On a toy mechanical hand, a toothed sector pulls the thumb's link through this pin, which stands 31 mm from the sector's axis. Upward from the sector's underside it passes through the 3 mm sector, a 3 mm washer, two bushes that the link turns on, together 5.2 mm high, and another 3 mm washer, all with slots of 10.2 x 3.2 mm set radially; it must hold this stack together and let a child take it apart by hand. The link pulls with up to 25 N, 5.6 mm above the sector's top face; a fixed plate with its edge 24 mm from the sector's axis lies only 1.5 mm below the sector, and 60,000 pins are needed a year.

The bushes do the turning, so the pin can be flat and keyed: one piece of 3 mm MDF, laser cut and 10 mm wide.

Below the sector is a head 12.4 mm wide and 3 mm thick. It hangs lower than the top of the fixed plate, so it has to pass outside the plate's edge. Its inner end is 31 - 6.2 = 24.8 mm from the sector's axis and clears the edge by 0.8 mm.

The shank is 14.2 mm long, the height of the stack. Above it a 6.6 mm neck takes an O-ring, which the pin's top presses onto the upper washer. The ring takes up small differences in board thickness and rolls off by hand.

The pull acts mostly across the thin side. Taken as a plain cantilever, the pin sees 25 x 5.6 / (10 x 3² / 6) = 9 MPa where it leaves the sector.

The part in FreeCAD (millimetres):

```python
"""Crank pin."""

import FreeCAD as App
import Part
from FreeCAD import Vector

BOARD = 3
FIT = 0.2
SLOT = BOARD + FIT
RING_TAB, RING_NECK, RING_SEAT, RING_HEAD = 10, 6.6, 1.9, 2.6
BUSH_FLANGE = 1
CRANK_PIN_HEAD = 12.4


def ring_tab(grip):
    """A tab with a neck for an O-ring, which its head presses onto the board."""
    x, waist, top = RING_TAB / 2, RING_NECK / 2, grip + RING_SEAT + RING_HEAD
    half = [(x, -0.5), (x, grip), (waist, grip), (waist, grip + RING_SEAT), (x, grip + RING_SEAT), (x, top)]
    corners = half + [(-c[0], c[1]) for c in reversed(half)]
    points = [Vector(c[0], c[1], -BOARD / 2) for c in corners]
    tab = Part.Face(Part.makePolygon(points + points[:1])).extrude(Vector(0, 0, BOARD))
    ends = [e for e in tab.Edges if abs(e.CenterOfMass.z) < 1e-6 and abs(e.CenterOfMass.y - top) < 1e-6]
    return tab.makeFillet(RING_HEAD - 0.5, ends)


HALF = BOARD / 2
BUSHED = SLOT + 2 * BUSH_FLANGE
CRANK_GRIP = 3 * BOARD + BUSHED

head = Part.makeBox(CRANK_PIN_HEAD, BOARD, BOARD, Vector(-CRANK_PIN_HEAD / 2, -BOARD, -HALF))
head = head.makeFillet(0.4, [e for e in head.Edges if abs(e.CenterOfMass.z) < 1e-6])
pin = head.fuse(ring_tab(CRANK_GRIP)).removeSplitter()

result = pin
Part.show(result)
```
